Batteries are strapped to the top of a drone, and the straps need anchors that don't cut them.

What the anchor meets:
- A 2 mm aluminium deck with two 4.5 mm holes, 60 mm apart. Both faces can be reached during assembly.
- A webbing strap up to 25 mm wide, threaded by hand, that pulls upward with up to 100 N.
- Batteries 50 mm wide, spaced 61 mm apart, with some anchors in the 11 mm between them.
- Another plate 35 mm below the deck.

It will be used in rain and handled at every battery change. Yearly need: 2,000.

The narrow gap between batteries suits a wire arch. Round wire is kind to webbing, and its own ends can serve as bolts, so nothing is welded. I use hard-drawn 304 stainless wire, 4 mm thick, which needs no coating.

Taken as a simple beam across its feet, the arch sees 100 × 60 / 4 = 1,500 N mm. With a modulus of 6.28 mm³ that is 239 MPa, which hard-drawn wire carries.

M4 threads are cut before bending. They run from 10 mm below the deck's top to 4 mm above it, enough for a nut on each face. The feet stay straight to 6 mm, then turn through two 10 mm bends into a shallow crown of 61 mm radius. The crown's underside is 18 mm above the deck, which leaves room to thread the strap by hand.

CAD program (build123d, mm):

```python
"""Strap loop. Stands across y on the plate's top, z = 0; both ends are threaded M4."""

from math import cos, radians
from build123d import *

LOOP_SPAN = 60
LOOP_RISE = 6  # straight, above the plate
LOOP_BEND_R = 10
LOOP_BEND = 67
LOOP_WIRE = 4  # hard drawn; a die cuts M4 on each end
LOOP_TAIL = 10  # below the plate's top
LOOP_CROWN_R = (LOOP_SPAN / 2 - LOOP_BEND_R) / cos(radians(LOOP_BEND)) + LOOP_BEND_R
LOOP_BENDS = ((LOOP_BEND_R, LOOP_BEND), (LOOP_CROWN_R, 180 - 2 * LOOP_BEND), (LOOP_BEND_R, LOOP_BEND))

half = LOOP_SPAN / 2
with BuildPart() as loop:
    with BuildLine(Plane.YZ) as path:
        end = Line((-half, -LOOP_TAIL), (-half, LOOP_RISE))
        for radius, angle in LOOP_BENDS:
            end = JernArc(end @ 1, end % 1, radius, -angle)
        Line((half, LOOP_RISE), (half, -LOOP_TAIL))
    with BuildSketch(Plane(origin=(0, -half, -LOOP_TAIL))):
        Circle(LOOP_WIRE / 2)
    sweep(path=path.line)

result = loop.part
```
